Two round cable receptacles on top of a servo motor need a housing that the fitter can turn end for end, so that cables leave either way. It stands on a pad 34.5 mm long and 70 mm wide; from the pad's front edge, centreline and top, M3 threads lie at 4.7 mm on the centreline and at 29.8 mm, 30.2 to each side, repeated in mirror image for the turned position, and leads rise through a central window of 59 × 15.4 mm. The receptacles face forward at ±17.8 mm and 18.5 mm up, each with a 24.6 mm cut-out, a 32 mm square plate, M3 screws on a 24.6 mm square and a body reaching about 10 mm in. A 1 mm sponge gasket is squeezed to 0.65, the shell must be earthed, 47 mm of height is free, and 12,000 a year are wanted.

Thin walls, a closed top and two large front openings suit die casting in A380, with a slide for the front.

The receptacles fill the front, so the front screw has no foot to stand on there. It runs down through the whole height, in a column of 3.9 mm radius between the two bodies, with its head sunk in the top. At the rear the hood narrows to 45 mm and drops to 23 mm. That bares two corners of a 3 mm foot, where short screws are reached from above.

The walls are 2.2 mm, but the front one is 6.5 mm. The receptacle threads, 4 mm deep with about 1.5 mm of drill beyond, then end blind and cannot leak.

Pads 0.65 mm high at the three screws bear on bare metal. They stop the gasket's squeeze and earth the hood. Its top is 34.2 mm above the foot, well inside the free height.

CAD program (FreeCAD, mm):

```python
"""Hood: x runs rearward from its front face, 0.5 behind the pad's front edge, and z up from its foot, 0.65 above the pad.

HOUSING_END and HOOD_AT count from the motor's mounting face, PAD_TOP and SOCKET_UP from the shaft's axis.
"""

import FreeCAD as App
import Part
from FreeCAD import Vector
from math import atan2, cos, degrees, hypot, radians, sin, tan

X, Y, Z = Vector(1, 0, 0), Vector(0, 1, 0), Vector(0, 0, 1)

STOCK = 0.5  # how far shapes are drawn below the foot, so that they cut cleanly there
DRAFT_OUT, DRAFT_IN = 1, 2
DRAFT_OUT, DRAFT_IN = 1, 2
PITCH = {2.5: 0.45, 3: 0.5, 4: 0.7, 5: 0.8}
CLEARANCE = {2.5: 2.9, 3: 3.4, 4: 4.5}
DRILL_POINT = 140
HOUSING_END, HOUSING_HALF = 136.5, 43.7
REAR_L = 34.5
PAD_TOP = 47.5
PAD_HALF = 35
ROOM_DRAFT = 1.2
GASKET_GAP = 0.65
STOP_R = 2.5
HOOD_AT, HOOD_L, HOOD_H, HOOD_FOOT = 137, 34, 34.2, 3
HOOD_BASE = PAD_TOP + GASKET_GAP
HOOD_CREASE, HOOD_TAIL_HALF, HOOD_TAIL_H, HOOD_R, HOOD_BLEND = 13, 22.5, 23, 4.3, 1.3
HOOD_WALL, HOOD_FRONT_WALL, HOOD_COLUMN_R = 2.2, 6.5, 3.9  # the front wall keeps the receptacles' threads blind
HOOD_SCREW_IN, HOOD_SCREW_HALF, HOOD_SINK_D, HOOD_SINK = 4.7, 30.2, 6.6, 2.5
HOOD_SCREWS = [(HOOD_SCREW_IN, 0), (REAR_L - HOOD_SCREW_IN, HOOD_SCREW_HALF), (REAR_L - HOOD_SCREW_IN, -HOOD_SCREW_HALF)]  # from the pad's front edge
SOCKET_THREAD = 4
SOCKET_HALF, SOCKET_UP, SOCKET_HOLE = 17.8, 66, 24.6
SOCKET_SCREWS = 24.6
SOCKETS = (SOCKET_HALF, -SOCKET_HALF)  # power, feedback


def polar(r, angle):
    return r * cos(radians(angle)), r * sin(radians(angle))


def lean(depth, angle):
    return depth * tan(radians(angle))


def both_sides(half):
    """The corners of the right half, and their mirror images."""
    return [*half, *((-x, *rest) for x, *rest in reversed(half))]


def outline(corners, origin=Vector(0, 0, 0), across=X, up=Y):
    """A wire through corners (x, y) or (x, y, radius)."""
    points = [origin + across * c[0] + up * c[1] for c in corners]
    bends = []
    for i, corner in enumerate(corners):
        spot = points[i]
        if len(corner) < 3:
            bends.append((spot,))
            continue
        radius = corner[2]
        back = (points[i - 1] - spot).normalize()
        ahead = (points[(i + 1) % len(points)] - spot).normalize()
        half = back.getAngle(ahead) / 2
        middle = spot + (back + ahead).normalize() * (radius / sin(half) - radius)
        bends.append((spot + back * (radius / tan(half)), middle, spot + ahead * (radius / tan(half))))
    edges = []
    for i, bend in enumerate(bends):
        edges.append(Part.LineSegment(bends[i - 1][-1], bend[0]).toShape())
        if len(bend) == 3:
            edges.append(Part.Arc(*bend).toShape())
    return Part.Wire(edges)


def drill_tip(d):
    return d / 2 / tan(radians(DRILL_POINT / 2))


def drill_depth(d, thread):
    """Full diameter under a blind thread."""
    return thread + 2 * PITCH[d]


def tapped_hole(d, thread, spot):
    """A blind thread from spot rearward, with its core hole."""
    core, depth = d - PITCH[d], drill_depth(d, thread)
    return Part.makeCylinder(d / 2, thread, spot, X).multiFuse([
        Part.makeCylinder(core / 2, depth, spot, X),
        Part.makeCone(core / 2, 0, drill_tip(core), spot + X * depth, X),
    ]).removeSplitter()


def hood_section(x, wall):
    """Across the hood at x: full size up to the crease, then narrower and lower toward the tail."""
    share = max(x - HOOD_CREASE, 0) / (HOOD_L - HOOD_CREASE)
    inset = wall * (1.17 if share else 1)
    half, high = PAD_HALF + share * (HOOD_TAIL_HALF - PAD_HALF) - inset, HOOD_H + share * (HOOD_TAIL_H - HOOD_H) - inset
    return outline(both_sides([(half + lean(STOCK, DRAFT_OUT), -STOCK), (half - lean(high, DRAFT_OUT), high, HOOD_R - wall)]), Vector(x, 0, 0), Y, Z)


def hood_body(wall, front, front_draft):
    tail = HOOD_L - wall
    body = Part.makeLoft([hood_section(x, wall) for x in (0, HOOD_CREASE - wall / 4, HOOD_L + 1)], True, True)
    side = outline([(front, -STOCK), (tail, -STOCK), (tail - lean(HOOD_H + 1, DRAFT_OUT), HOOD_H + 1), (front + lean(HOOD_H + 1, front_draft), HOOD_H + 1)], Vector(0, -HOUSING_HALF, 0), X, Z)
    return body.common(Part.Face(side).extrude(Vector(0, 2 * HOUSING_HALF, 0))).removeSplitter()


def hood_room():
    column = HOOD_SCREW_IN + HOUSING_END - HOOD_AT
    room = hood_body(HOOD_WALL, HOOD_FRONT_WALL, DRAFT_OUT)
    return room.cut(Part.makeCone(HOOD_COLUMN_R, HOOD_COLUMN_R + lean(HOOD_H, ROOM_DRAFT), HOOD_H, Vector(column, 0, -STOCK)))


def socket_places():
    return [Vector(0, y, SOCKET_UP - HOOD_BASE) for y in SOCKETS]


def hood_blend():
    """The blend from the foot up to one slanting wall of the tail."""
    slant = degrees(atan2(HOOD_TAIL_HALF - PAD_HALF, HOOD_L - HOOD_CREASE))
    start = Vector(HOOD_CREASE, PAD_HALF - lean(HOOD_FOOT + HOOD_BLEND, DRAFT_OUT) - 0.05, HOOD_FOOT - 0.05)
    out, along = Vector(*polar(1, slant + 90), 0), Vector(*polar(1, slant), 0)
    low, high = start + out * HOOD_BLEND, start + Z * HOOD_BLEND
    middle = start + (out + Z) * (HOOD_BLEND * (1 - cos(radians(45))))
    profile = Part.Wire([
        Part.LineSegment(start, low).toShape(),
        Part.Arc(low, middle, high).toShape(),
        Part.LineSegment(high, start).toShape(),
    ])
    blend = Part.Face(profile).extrude(along * (hypot(HOOD_TAIL_HALF - PAD_HALF, HOOD_L - HOOD_CREASE) - 1.5))
    return blend.cut(Part.makeBox(HOOD_L, 5, HOOD_H, Vector(0, PAD_HALF - 0.15, 0)))


def hood_foot():
    sections = []
    for z in (-STOCK, HOOD_FOOT):
        inset = lean(z + STOCK, DRAFT_OUT)
        front, half, tail = HOOD_CREASE - 1 + inset, PAD_HALF - 0.03 - inset, HOOD_L + 0.03 - inset
        sections.append(outline([(front, -half), (tail, -half, 1 - inset), (tail, half, 1 - inset), (front, half)], Vector(0, 0, z)))
    return Part.makeLoft(sections, True, True)


def hood_outside():
    outside = hood_body(0, 0, 0)
    tail = max(outside.Faces, key=lambda f: f.CenterOfMass.x)
    outside = outside.makeFillet(2, [e for e in tail.Edges if e.CenterOfMass.z > 0])
    blend = hood_blend()
    outside = outside.fuse(hood_foot()).removeSplitter()
    outside = outside.multiFuse([blend, blend.mirror(Vector(0, 0, 0), Y)]).removeSplitter()
    return outside.cut(Part.makeBox(HOOD_L + 2, 2 * HOUSING_HALF, STOCK + 1, Vector(-1, -HOUSING_HALF, -STOCK - 1)))


def socket_holes():
    depth = HOOD_FRONT_WALL + 1
    return [Part.makeCone(SOCKET_HOLE / 2 + lean(depth, DRAFT_IN), SOCKET_HOLE / 2, depth, place, X) for place in socket_places()]


def hood_stops(r, reach):
    """Round each of the hood's screws, and out by reach toward the nearest edges; from the pad's front edge."""
    front, *corners = HOOD_SCREWS
    spans = [(front[0] - reach, front[0] + r, -r, r)]
    for x, y in corners:
        low, high = (y - r, y + reach) if y > 0 else (y - reach, y + r)
        spans.append((x - r, x + reach, low, high))
    return [Part.Face(outline([(x1, y1, r - 0.1), (x2, y1, r - 0.1), (x2, y2, r - 0.1), (x1, y2, r - 0.1)])) for x1, x2, y1, y2 in spans]


def hood_casting():
    casting = hood_outside().cut(hood_room())
    for hole in socket_holes():
        casting = casting.cut(hole)
    shift = Vector(HOUSING_END - HOOD_AT, 0, 0)
    stops = [stop.translated(shift).extrude(Vector(0, 0, -GASKET_GAP)) for stop in hood_stops(STOP_R, HOOD_SCREW_IN - 0.7)]
    return casting.multiFuse(stops).removeSplitter()


def hood_holes():
    return [(along + HOUSING_END - HOOD_AT, y) for along, y in HOOD_SCREWS]


hood = hood_casting()
for x, y in hood_holes():
    hood = hood.cut(Part.makeCylinder(CLEARANCE[3] / 2, HOOD_H + 2, Vector(x, y, -1)))
hood = hood.cut(Part.makeCylinder(HOOD_SINK_D / 2, HOOD_SINK + 1, Vector(*hood_holes()[0], HOOD_H - HOOD_SINK)))
for place in socket_places():
    for y in (-SOCKET_SCREWS / 2, SOCKET_SCREWS / 2):
        for z in (-SOCKET_SCREWS / 2, SOCKET_SCREWS / 2):
            hood = hood.cut(tapped_hole(3, SOCKET_THREAD, place + Vector(0, y, z)))

result = hood
Part.show(result)
```
